A satellite receiver sits on top of a stack of circuit boards under the clear dome of a camera aircraft. Its patch antenna needs a conducting ground plane below it, which should also screen it from the boards.

Requirements, from the stack's centre:
- Four M3 standoffs on a 45 mm square carry the part; button screws, 5.7 mm across the head, come from above.
- The receiver, 36 × 50 mm and 25 g, is taped to the middle of the top face.
- The boards below are 54 mm square with 3 mm corner radii.
- The dome leaves a clear circle of 142 mm at this height, but a 2 mm lead passes 46 mm from the centre on one side.
- A hard landing makes the receiver press with about 2 N.
- 300 a year.

A ground plane only has to conduct, lie flat and reach past what it shields. I cut a plain disc by laser from 0.61 mm 6061 sheet; the receiver's 2 N asks for nothing thicker.

The diameter is 80 mm. The corners of the boards reach 37 mm from the centre, so a 40 mm radius covers them completely. It also stands 15 mm beyond each end of the 50 mm receiver, and stays 5 mm clear of the lead that passes the edge.

The four 3.4 mm holes keep 6.5 mm of metal to the rim. Beside the receiver's long sides, the screw heads clear its case by 1.6 mm. The disc weighs about 8 g, so I cut no windows, which would also open the screen.

CAD program (build123d, mm):

```python
"""Antenna shield. The ground plane of the satellite receiver's patch."""

import math
from build123d import *

M3 = 3.4  # clearance hole
STACK_PITCH = 45
SHIELD_D = 80
SHIELD_T = 0.61
CUT = Mode.SUBTRACT


def polar(r, degrees):
    return r * math.cos(math.radians(degrees)), r * math.sin(math.radians(degrees))


def ring(r, count, start=0):
    return [polar(r, start + 360 * k / count) for k in range(count)]


def holes(spots, d=M3):
    with Locations(*spots):
        Circle(d / 2, mode=CUT)


STACK_POSTS = ring(STACK_PITCH / math.sqrt(2), 4, 45)

with BuildPart() as part:
    with BuildSketch():
        Circle(SHIELD_D / 2)
        holes(STACK_POSTS)
    extrude(amount=SHIELD_T)

result = part.part
```
